In a thermal flowmeter, a platinum element 1.5 mm across and 10 mm long sits in a steel sheath with a 3 mm bore. Something must fill the space between them and carry the heat across.

- The sheath is blind, 23 mm deep, with a 118° drilled floor. The part goes in from the open end and must bed on that floor.
- Element and part are both fixed with ceramic cement, about 1 W/m K. Trapped air must be able to escape.
- The element's leads leave toward the open end.
- Heat: up to 3.3 W. The loss across the filling should stay under 10 K.
- Temperature: -30 to 180 °C, plus about 30 K of heating.
- 4,000 a year, two in each meter.

Cement alone would lose about 36 K at 3.3 W over 10 mm, far over the limit. Copper's own share is negligible, so what counts is how thin the two cement films are.

The sleeve is 2.9 mm across in the 3 mm bore, and its hole is 1.6 mm for the 1.5 mm element. That leaves films of 0.05 mm each and a loss of about 6 K. The 1.6 mm hole is a stock drill size. It is 8.5 mm deep, so the element's last 1.5 mm stands out on the lead side.

It is turned from copper bar, 10 mm long plus a point of the same 118° as the sheath's floor, so it beds there and not on a ring of cement. A close plug in a blind hole would trap air and push back out, so one side is milled flat 1.2 mm from the axis. Air and spare cement pass along it, and 0.4 mm of copper remains beside the hole.

CAD program (OpenSCAD, mm):

```openscad
// Heat spacer.

$fn = 96;

SPACER_D = 2.9;
SPACER_L = 10;
SPACER_BORE = 1.6;
SPACER_DEPTH = 8.5;
SPACER_FLAT = 1.2;

eps = 0.01;

function lean(length, angle) = length * tan(angle);

// Length of a 118 degree drill's point.
function point(d) = lean(d / 2, 31);

// Half section of a round piece from corners [diameter, z].
module section(corners) {
    polygon([for (c = corners) [c[0] / 2, c[1]]]);
}

module spacer() {
    length = SPACER_L + point(SPACER_D);

    difference() {
        rotate_extrude()
            section([
                [SPACER_D, 0],
                [SPACER_D, -SPACER_L],
                [0, -SPACER_L - point(SPACER_D)],
                [0, -SPACER_DEPTH - point(SPACER_BORE)],
                [SPACER_BORE, -SPACER_DEPTH],
                [SPACER_BORE, 0]
            ]);

        // air and spare cement pass along the flat
        translate([SPACER_FLAT, -SPACER_D, -length - eps])
            cube([SPACER_D, 2 * SPACER_D, length + 2 * eps]);
    }
}

spacer();
```
